Floor of a laboratory autoclave's cabinet, between its frame and its castors. Datum: chamber axis and the base's top face; x right, y rear, in mm.

- Four posts stand at x = ±193, y = -188 and 196, each with one M10 bolt. Each brings down 215 N (87 kg loaded).
- Four swivel castors, M10 stems, x = -193 and 284, same y. The left stems also hold their posts. Wheel tops sweep 32 below the top face.
- Front and rear panels lie against y = -215 and 219, side returns against x = -218 and 310. Side screws: 13 below the top, y = -202 and 206.
- 4.2 mm tapping screws at (242, -200), (242, -36), (228, -10), (248, 83), (248, 127).
- M4 earth stud at (225, 65).
- 20 mm hose grommets at (280, 36), (280, -5), (150, -115).
- Cooling air enters under the chamber.
- Laboratory floors get wet.
- 1,500 a year.

Posts, castors, panels and hoses all meet in this one piece, so I make it a shallow pan of 2 mm mild steel, laser-cut and bent. At 1,500 a year that needs no press tool.

The right castors stand 91 mm outside their posts, and the pan bends there: 215 × 386 × 91 / 477 = 15.8 N·m. Its edges are therefore turned down 22 mm. One flange alone has 2 × 22² / 6 = 161 mm³ and sees 98 MPa. S235 yields at 235, which leaves a factor of 2.4 for slopes and door sills. The flanges end 10 mm above the wheels and take the panels' side screws. The corners are cut out, so the bends don't run into each other.

Holes are 11 mm for the M10 bolts and 3.5 mm where tapping screws bite. Nine slots of 140 × 6 mm under the chamber let in air through about 75 cm². Powder coating keeps off rust.

The model, in build123d:

```python
"""Base."""

from build123d import *

WIDTH, DEPTH, CENTRE_X = 532, 436, 46
LEFT, RIGHT = CENTRE_X - WIDTH / 2, CENTRE_X + WIDTH / 2
FRONT = -216
REAR = FRONT + DEPTH
HEM_Z = 85
BASE_Z = 107
SHEET, FRAME_SHEET = 1, 2
SEAM_INSET, SEAM_ZS = 14, (94, 500, 900)  # side screws
SEAM_YS = (FRONT + SEAM_INSET, REAR - SEAM_INSET)
PILOT = 3.2
CLEAR_10 = 11
POST_X = 178
POST_YS = (-188, 196)
POST_BOLT_X = POST_X + 15
CASTOR_XS = (-POST_BOLT_X, RIGHT - 28)
BAY_X = 242
BOTTLE_L = 160
BOTTLE_Y = FRONT + 5
BAY_LEGS = (FRONT + 30, BOTTLE_Y + BOTTLE_L + SHEET)
BAY_FEET = [(BAY_X, BAY_LEGS[0] - 14), (BAY_X, BAY_LEGS[1] + 14)]
HOOD_REAR = 20
HOOD_FOOT = (POST_X + 50, HOOD_REAR - 30)
GROMMET_D, OUTLETS = 20, {"relief": (280, 36), "vent": (280, -5), "gutter": (150, -115)}  # hoses through the base
DRAIN_AT = Vector(264, 105, 145)
DRAIN_FEET = (-22, 22)
BASE_EARTH = (225, 65)
ADD, CUT = Mode.ADD, Mode.SUBTRACT
BASE = (Align.CENTER, Align.CENTER, Align.MIN)
UP, DOWN = (0, 0, 1), (0, 0, -1)
TO_RIGHT = (1, 0, 0)


def at(point, way=UP, across=None):
    """A place whose z axis points along way."""
    return Location(Plane(origin=point, z_dir=way, x_dir=across))


def rounds(d, length, points, way=UP, mode=ADD):
    with Locations([at(p, way) for p in points]):
        Cylinder(d / 2, length, align=BASE, mode=mode)


def holes(d, depth, points, way=UP):
    rounds(d, depth, points, way, CUT)


def outline(corners, radius):
    """A polygon with round corners: one radius for all, or one for each."""
    turn = sum(a[0] * b[1] - a[1] * b[0] for a, b in zip(corners, corners[1:] + corners[:1]))
    with BuildSketch() as shape:
        Polygon(*(corners if turn > 0 else corners[::-1]), align=None)
        for corner, r in zip(corners, radius if isinstance(radius, list) else [radius] * len(corners)):
            if r:
                fillet(shape.vertices().sort_by_distance(corner)[0], r)
    return shape.sketch


def slab(plane, shape, span, mode=ADD):
    """A flat shape drawn out from span[0] to span[1] on the axis square to the plane."""
    way = sum(plane.z_dir)
    extrude(plane.offset(way * span[0]) * shape, span[1] - span[0], dir=plane.z_dir * way, mode=mode)


def folded(plane, corners, t, span, radius=None):
    """Sheet with square bends: the metal lies to the left of the line through corners; the inner radius is t unless given."""
    near = [Vector(c) for c in corners]
    steps = [(b - a).normalized() for a, b in zip(near, near[1:])]
    lefts = [Vector(), *[Vector(-step.Y, step.X) * t for step in steps], Vector()]
    far = [point + before + after for point, before, after in zip(near, lefts, lefts[1:])]
    radii = [(radius or t) + t * (a.cross(b).Z > 0) for a, b in zip(steps, steps[1:])]
    facing = [2 * (radius or t) + t - r for r in radii]
    slab(plane, outline([(p.X, p.Y) for p in near + far[::-1]], [0, *radii, 0, 0, *facing[::-1], 0]), span)


POST_FEET = [(s * POST_BOLT_X, y) for s in (-1, 1) for y in POST_YS]
CASTORS = [(x, y) for x in CASTOR_XS for y in POST_YS]  # at the cabinet's corners; the left stems also hold their posts
FOOT_BOLTS = POST_FEET[2:]
BASE_SCREWS = [*BAY_FEET, HOOD_FOOT]
DRAIN_SCREWS = [(DRAIN_AT.X - 16, DRAIN_AT.Y + y) for y in DRAIN_FEET]

t, drop = FRAME_SHEET, HEM_Z - BASE_Z
left, right, front, rear = LEFT + 2 * SHEET, RIGHT - 2 * SHEET, FRONT + SHEET, REAR - SHEET
with BuildPart() as base:
    folded(Plane.XZ, [(right, drop), (right, 0), (left, 0), (left, drop)], t, (front + 2 * t, rear - 2 * t))
    folded(Plane.YZ, [(rear, drop), (rear, 0), (front, 0), (front, drop)], t, (left + 3 * t, right - 3 * t))
    holes(CLEAR_10, t, CASTORS + FOOT_BOLTS, DOWN)
    holes(PILOT + 0.3, t, BASE_SCREWS + DRAIN_SCREWS, DOWN)
    holes(4, t, [BASE_EARTH], DOWN)
    holes(GROMMET_D, t, OUTLETS.values(), DOWN)
    holes(PILOT + 0.3, WIDTH, [(LEFT, y, SEAM_ZS[0] - BASE_Z) for y in SEAM_YS], TO_RIGHT)
    with BuildSketch(), GridLocations(20, 0, 9, 1):  # air comes in here
        SlotOverall(140, 6, rotation=90)
    extrude(amount=-t, mode=CUT)

result = base.part
```
